Three string cables feed one trunk cable in a solar branch lead. This part joins their bare conductors for good, and is then moulded in.
- Four tinned, stranded conductors of 6 mm², each about 3.2 mm across when loose.
- The trunk comes from one side. The three branches come from the other, in one plane, fanned at 45° to each other.
- Current: 13.3 A from each branch, 40 A in the trunk.
- Room, from the point where the cable axes meet: the trunk's jacket starts at 8 mm, the branch jackets at 16 mm. The finished joint must stay within 9 mm across.
- It sees no cable pull, but years of daily heating and cooling up to 85 °C air, with no access for service.
- Needed: 400,000 a year.

Solder would wick up the strands and stiffen them, and a folded strip has a seam that can open with heat cycles. I use soft seamless square copper tube, sawn to 8 mm, tumbled, tinned and crimped.

The tube is 8 mm square with a 0.7 wall. Its 6.6 mm inside has room for four loose conductors (2 x 3.2 = 6.4 each way), which are flattened to lie side by side. The press closes it to 8 x 5.2 in a nest of its own width, so it can't spread. The conductors end up side by side as ovals of 1.6 x 3.4 mm, each 4.9 mm² against 5.9 before, which is 17% compression. With the side branches outermost, none cross as they fan out.

The sleeve's wall adds 18.5 mm² of copper round the strands. Corners of R2 keep the crimped joint to 8.2 mm across the diagonal.

CAD program (CadQuery, mm):

```python
"""Splice sleeve. Seamless square tube, as crimped flat on the four conductors.

Z runs from the sleeve's branch end towards the trunk, and X lies in the plane of the branches.
The cable axes meet at Z = 1.5, so the trunk's jacket starts at Z = 9.5.
"""

from math import pi
import cadquery as cq

CRIMPED_D = 2.5  # every crimp takes 17% off the copper's section
TRUNK_L = 28
BRANCH_L = 36
FORK = 45
LEGS = [(0, TRUNK_L), (180 - FORK, BRANCH_L), (180, BRANCH_L), (180 + FORK, BRANCH_L)]
SPLICE_W = 8
SPLICE_H = 5.2
SPLICE_R = 2
SPLICE_L = 8
SHARE_W = 1.6  # the four conductors are pressed oval side by side
SHARE_H = SHARE_W + pi / 4 * (CRIMPED_D**2 - SHARE_W**2) / SHARE_W


def splice_outside():
    return (
        cq.Workplane("XY")
        .rect(SPLICE_W, SPLICE_H)
        .extrude(SPLICE_L)
        .edges("|Z")
        .fillet(SPLICE_R)
    )


half_w = len(LEGS) * SHARE_W / 2
side_y = (SHARE_H - SHARE_W) / 2  # where the round ends of the ovals begin
centres = [(i + 0.5) * SHARE_W - half_w for i in range(len(LEGS))]

conductors = cq.Workplane("XY").moveTo(-half_w, -side_y)
for x in centres:
    conductors = conductors.threePointArc((x, -SHARE_H / 2), (x + SHARE_W / 2, -side_y))
conductors = conductors.lineTo(half_w, side_y)
for x in reversed(centres):
    conductors = conductors.threePointArc((x, SHARE_H / 2), (x - SHARE_W / 2, side_y))
conductors = conductors.close().extrude(SPLICE_L)

result = splice_outside().cut(conductors)
```
